The rear of a machine base, 1,483 mm wide, is closed by two removable panels side by side. Behind them are servo drives, a lamp source and moving parts. The lamp source's fan blows its hot air backward at z 248, 90 mm in front of one of the panels. The bay is largely open toward the floor, and its warm air has to get out through the panels; fingers must not get in.

Datum for one panel: the middle of its half, at floor level. Its half is 741.75 wide. The frame's posts have M4 threads at x ±357, z 220 and 760. Horizontal rails lie behind the panel from z 122 to 172 and from 798 to 848. The deck's underside is at z 848, and the skins of the machine begin at 110. A safety switch on the frame looks for metal 12 mm from the line where the panels meet, at z 640, across a 1 mm gap.

Service staff take the panels off. Cleanroom finish. 50 a year.

A flat sheet of 304, 1.5 mm thick, is enough: the frame backs it on all sides, and flat sheet needs only the laser. At 739.75 × 737.5 mm it weighs about 6 kg, so one person can handle it. It leaves 1 mm at each side and 0.5 under the deck.

Slots of 100 × 6 mm let the air through, and 6 mm is too narrow for a finger to go far. There are two fields of 20, centred at z 260 and 700. Both lie clear of the rails. Fresh air rises from the open floor, so warm air leaves by both fields, with the stronger draught at the high one; the lamp source's fan blows at the low one. How warm the bay gets is to be tested.

The sheet is plain where the switch looks, so the switch needs no separate target. All holes and slots are symmetrical left to right, so one part serves both halves. Four M4 screws hold it.

CAD program (CadQuery, mm):

```python
"""Base rear panel. y = 0 lies 650 in front of the frame's rear face, on which the sheet lies."""

import cadquery as cq

SKIN = 1.5  # stainless panels
STOUT = 2  # sheet that carries load
CLEARANCE = {3: 3.4, 4: 4.5, 5: 5.5, 6: 6.6, 8: 9, 10: 11}
HANDLER_HALF = 515
BASE_X = (HANDLER_HALF + SKIN, 2000)
BASE_Y = (-322, 650)
DECK_Z = 850
PANEL_FOOT = 110


def pm(half, middle=0):
    """The two places that lie half to each side of the middle."""
    return (middle - half, middle + half)


def row(count, pitch, middle=0):
    return [middle + (k - (count - 1) / 2) * pitch for k in range(count)]


SKIN_TOP = DECK_Z - STOUT - 0.5
BASE_REAR_WIDTH = (BASE_X[1] - BASE_X[0]) / 2
BASE_REAR_SCREWS = [(x, z) for x in pm(BASE_REAR_WIDTH / 2 - 14) for z in (220, 760)]

panel = (
    cq.Workplane("XZ", origin=(0, BASE_Y[1] + SKIN, 0))
    .center(0, (PANEL_FOOT + SKIN_TOP) / 2)
    .rect(BASE_REAR_WIDTH - 2, SKIN_TOP - PANEL_FOOT)
    .extrude(SKIN)
)

louvres = (
    cq.Workplane("XZ", origin=(0, BASE_Y[1] + SKIN, 0))
    .pushPoints([(x, z) for x in row(4, 120) for z in row(5, 16, 260) + row(5, 16, 700)])
    .rect(100, 6)
    .extrude(SKIN)
)

screw_holes = (
    cq.Workplane("XZ", origin=(0, BASE_Y[1] + SKIN, 0))
    .pushPoints(BASE_REAR_SCREWS)
    .circle(CLEARANCE[4] / 2)
    .extrude(SKIN)
)

result = panel.cut(louvres).cut(screw_holes)
```
